- The bone of a robot finger's first link; it also houses the drive of the middle joint.
- Datum: the root bend axis; y along the finger, z toward the pad, x across.
- Root fork: flat joint at y 28.5, M2 screws at (±9.5, ±8.3), 2 mm dowels at (±10.7, −5).
- Drive: 20 mm diameter, 26.4 mm long, front face at y 55.2, M1.6 screws at z ±7.5. It enters from the fork's end with a flat lead, 6 mm wide, standing out toward −z.
- Its bevel pinion ends in a 3 mm nose at y 62.4 to 65.4.
- Middle joint: axis at y 67.8 in two 4 × 8 × 3 mm flanged bearings, between link plates 21.2 mm apart.
- A coupling link swings on a 2 mm pin at y 73.7, z −2.7.
- The pinion's mate, a bevel wheel 17.3 mm in diameter with a ring magnet on its back, turns on the middle axis between x −7 and −2.7. A 4 mm angle sensor faces the magnet at y 60.3, z 0.
- Circuit board and its lid: on the back, at z −11.2, with M1.6 screws at x ±9.5, y 38 and 53.5.
- Cover: M1.6 screws into both sides at y 31 and 47, z 3.
- The middle link must stop 2° behind straight.
- Load: 10 N at y 127.3; drive torque 0.7 N m.
- Dry room; 80 a year.

The drive sets the size. A 20 mm bore in a body 25 × 22.4 mm leaves walls of 2.5 mm at the sides and 1.2 mm above, which needs a strong alloy: 7075, milled. An open slot in the back, 6.4 mm wide, lets the motor's lead slide in with the drive.

At the fork joint a 10 N tip load makes 0.99 N m. Two M2 screws, 16.6 mm from the other pair, hold that with 30 N each.

In front, two lugs carry the middle joint, 19.4 mm over their outsides, so they pass between the link plates. One lug is 2.4 mm thick. The other is 6.7 mm and also holds the coupling's pin.

A web that reaches in from the thick lug takes a bush for the pinion's nose, so the pinion is supported at both ends. Low on the outside of that lug, a ledge at y 64.8 meets the middle link and stops it 2° behind straight.

The model, in FreeCAD:

```python
"""First link frame."""

import math
import FreeCAD as App
import Part
from FreeCAD import Vector

FIRST_LENGTH = 67.8
PITCH = {1.6: 0.35, 2: 0.4, 2.5: 0.45, 3: 0.5, 5: 0.8}
CLEARANCE = {1.6: 1.8, 2: 2.2, 2.5: 2.7, 3: 3.4, 6: 6.6}
BOARD_THREAD = 3.6
FORK_THREAD = 5
DOWEL_SEAT = 2.025
LEAD_IN = 0.3
GLUE_GAP = 0.02
FINGER_BEARING = (4, 8, 3, 9.2, 0.6)
SEAT_DEPTH = FINGER_BEARING[2] - FINGER_BEARING[4]
SEAT_D = FINGER_BEARING[1] + GLUE_GAP  # a finger's bearings slip into their seats and are bonded
SENSOR_D = 4
SENSOR_R = 7.5
SIDE_CORNER = 2.2
LINK_CORNER = 1.6
PINION_HOLE_D = 10
FRAME_START, FRAME_END, FRAME_HALF_WIDTH, FRAME_HALF_HEIGHT = 28.5, 57.2, 12.5, 11.2
FORK_SCREWS = [(x, z) for x in (-9.5, 9.5) for z in (-8.3, 8.3)]
FORK_DOWELS, DOWEL_DEPTH = ((-10.7, -5), (10.7, -5)), 3
REDUCER_D = 20
REDUCER_FACE_Y = 55.2
REDUCER_SCREW_Z = 7.5
LUG_INSIDE, LUG_R, PIN_LUG_INSIDE = 7.3, 8.7, 3
LUG_OUTSIDE = LUG_INSIDE + SEAT_DEPTH
BUSH, BUSH_Y, WEB_END_X, WEB_HALF_HEIGHT = (3, 4, 3), 62.4, -2.5, 3.5  # bore, outside and length of the bush that carries the middle pinion's nose
SHAFT_CLEAR_D, LUG_SEAT_DEPTH = 4.6, 3
LEDGE_Y, LEDGE_TOP, TOOTH_ANGLE = 64.8, -9.5, -63  # a tooth of the middle link stops on this ledge of the frame
LINK_BOARD_SCREWS, LID_SCREWS = ((-9.5, 38), (9.5, 53.5)), ((9.5, 38), (-9.5, 53.5))
SIDE_SCREW_Y = (31, 47)
SIDE_SCREW_Z = 3
TAIL_SLOT = (6.4, 39)
CRANK, CRANK_ANGLES = 6.5, (-25, 65)  # the coupling's pins on the first link and on the end link
BOARD_RECESS = (15, 0.3)


def polar(r, degrees):
    return r * math.cos(math.radians(degrees)), r * math.sin(math.radians(degrees))


def rod(at, way, d, length):
    return Part.makeCylinder(d / 2, length, Vector(*at), Vector(*way))


def core_drill(d):
    return round(d - PITCH[d], 2)


def tapped(at, way, d, depth):
    """A blind tapped hole: the thread, and the core hole under it."""
    return rod(at, way, d, depth).fuse(rod(at, way, core_drill(d), depth + 2 * PITCH[d]))


def seat(at, way, d, depth):
    """A reamed bore with a lead-in at its mouth."""
    return rod(at, way, d, depth).fuse(Part.makeCone(d / 2 + LEAD_IN, d / 2, LEAD_IN, Vector(*at), Vector(*way)))


def outline(corners):
    """A face from corners (u, v) or (u, v, radius)."""
    points = [Vector(c[0], c[1], 0) for c in corners]
    bends = []
    for i, (point, corner) in enumerate(zip(points, corners)):
        if len(corner) == 2:
            bends.append((point, None, point))
            continue
        radius = corner[2]
        before = (points[i - 1] - point).normalize()
        after = (points[(i + 1) % len(points)] - point).normalize()
        half = before.getAngle(after) / 2
        inward = (before + after).normalize()
        reach = radius / math.tan(half)
        bends.append((point + before * reach, point + inward * (radius / math.sin(half) - radius), point + after * reach))
    edges = []
    last = bends[-1][2]
    for start, middle, end in bends:
        if last.distanceToPoint(start) > 1e-6:
            edges.append(Part.LineSegment(last, start).toShape())
        if middle is not None:
            edges.append(Part.Arc(start, middle, end).toShape())
        last = end
    return Part.Face(Part.Wire(edges))


def both_sides(half):
    """The corners of an outline that is symmetric about u = 0, from those of its right half."""
    return [*half, *[(-c[0], *c[1:]) for c in reversed(half) if c[0]]]


def prism(face, axis, start, end):
    """A face drawn in (x, y) or (y, z), run along z or x between two values."""
    if axis == "x":
        way, turn = Vector(1, 0, 0), App.Rotation(Vector(1, 1, 1), 120)
    else:
        way, turn = Vector(0, 0, 1), App.Rotation()
    return face.transformed(App.Placement(way * start, turn).toMatrix()).extrude(way * (end - start))


FIRST_PIN = polar(CRANK, CRANK_ANGLES[0])

front, shoulder, web_end, bottom = FIRST_LENGTH + LUG_R + 1, FRAME_END - 1.5, BUSH_Y + BUSH[2], -FRAME_HALF_HEIGHT
plan = [(-FRAME_HALF_WIDTH, FRAME_START), (FRAME_HALF_WIDTH, FRAME_START), (FRAME_HALF_WIDTH, shoulder), (LUG_OUTSIDE, shoulder), (LUG_OUTSIDE, front), (PIN_LUG_INSIDE, front),
        (PIN_LUG_INSIDE, BUSH_Y), (LUG_INSIDE - 1.5, BUSH_Y, LINK_CORNER), (LUG_INSIDE - 1.5, FRAME_END, LINK_CORNER), (-LUG_INSIDE, FRAME_END, LINK_CORNER), (-LUG_INSIDE, front), (-LUG_OUTSIDE, front),
        (-LUG_OUTSIDE, shoulder), (-FRAME_HALF_WIDTH, shoulder)]
rim_y, rim_z = polar(LUG_R, TOOTH_ANGLE)
tip = FIRST_LENGTH + LUG_R
side_view = outline([(20, -12), (FRAME_END, -12), (FRAME_END, -LUG_R, SIDE_CORNER), (tip, -LUG_R, LUG_R), (tip, LUG_R, LUG_R), (FRAME_END, LUG_R, SIDE_CORNER), (FRAME_END, 12), (20, 12)])
lugs = prism(side_view, "x", -20, 20)
lugs = lugs.fuse(prism(outline([(shoulder, bottom), (LEDGE_Y, bottom), (FIRST_LENGTH + rim_y, rim_z), (shoulder, 0)]), "x", 0, 20)).removeSplitter()  # the deeper lug backs the ledge

frame = prism(outline(plan), "z", bottom, FRAME_HALF_HEIGHT).common(lugs)
frame = frame.fuse(prism(outline([(shoulder - 1, bottom), (LEDGE_Y, bottom), (LEDGE_Y, LEDGE_TOP), (shoulder, LEDGE_TOP, SIDE_CORNER), (shoulder, 0), (shoulder - 1, 0)]), "x", LUG_OUTSIDE, FRAME_HALF_WIDTH)).removeSplitter()
frame = frame.fuse(prism(outline([(WEB_END_X, BUSH_Y), (LUG_INSIDE, BUSH_Y), (LUG_INSIDE, FIRST_LENGTH), (PIN_LUG_INSIDE, FIRST_LENGTH), (PIN_LUG_INSIDE, web_end, LINK_CORNER), (WEB_END_X, web_end)]),
                         "z", -WEB_HALF_HEIGHT, WEB_HALF_HEIGHT)).removeSplitter()
frame = frame.cut(rod((0, BUSH_Y, 0), (0, 1, 0), BUSH[1], BUSH[2] + 1))
frame = frame.cut(seat((0, FRAME_START, 0), (0, 1, 0), REDUCER_D, REDUCER_FACE_Y - FRAME_START))
frame = frame.cut(rod((0, REDUCER_FACE_Y, 0), (0, 1, 0), PINION_HOLE_D, FRAME_END - REDUCER_FACE_Y + 0.2))
frame = frame.cut([rod((0, REDUCER_FACE_Y, z), (0, 1, 0), CLEARANCE[1.6], FRAME_END - REDUCER_FACE_Y) for z in (-REDUCER_SCREW_Z, REDUCER_SCREW_Z)])
frame = frame.cut([seat((side * LUG_OUTSIDE, FIRST_LENGTH, 0), (-side, 0, 0), SEAT_D, LUG_SEAT_DEPTH) for side in (-1, 1)])
frame = frame.cut(rod((0, FIRST_LENGTH, 0), (1, 0, 0), SHAFT_CLEAR_D, 20))
frame = frame.cut(rod((0, FIRST_LENGTH + FIRST_PIN[0], FIRST_PIN[1]), (1, 0, 0), DOWEL_SEAT, 20))
frame = frame.cut(rod((1 - LUG_INSIDE, FIRST_LENGTH - SENSOR_R, 0), (-1, 0, 0), SENSOR_D + 0.1, 10))
frame = frame.cut([tapped((x, FRAME_START, z), (0, 1, 0), 2, FORK_THREAD) for x, z in FORK_SCREWS])
frame = frame.cut([rod((x, FRAME_START, z), (0, 1, 0), DOWEL_SEAT, DOWEL_DEPTH) for x, z in FORK_DOWELS])
frame = frame.cut([tapped((x, y, -FRAME_HALF_HEIGHT), (0, 0, 1), 1.6, BOARD_THREAD) for x, y in (*LINK_BOARD_SCREWS, *LID_SCREWS)])
frame = frame.cut([rod((side * FRAME_HALF_WIDTH, y, SIDE_SCREW_Z), (-side, 0, 0), 1.6, 4) for side in (-1, 1) for y in SIDE_SCREW_Y])
frame = frame.cut(prism(outline(both_sides([(TAIL_SLOT[0] / 2, FRAME_START - 1), (TAIL_SLOT[0] / 2, TAIL_SLOT[1], LINK_CORNER)])), "z", bottom, 0))
frame = frame.cut(Part.makeBox(BOARD_RECESS[0], FIRST_LENGTH - FRAME_START, BOARD_RECESS[1], Vector(-BOARD_RECESS[0] / 2, FRAME_START, bottom)))  # clears the board's vias

result = frame.removeSplitter()
Part.show(result)
```
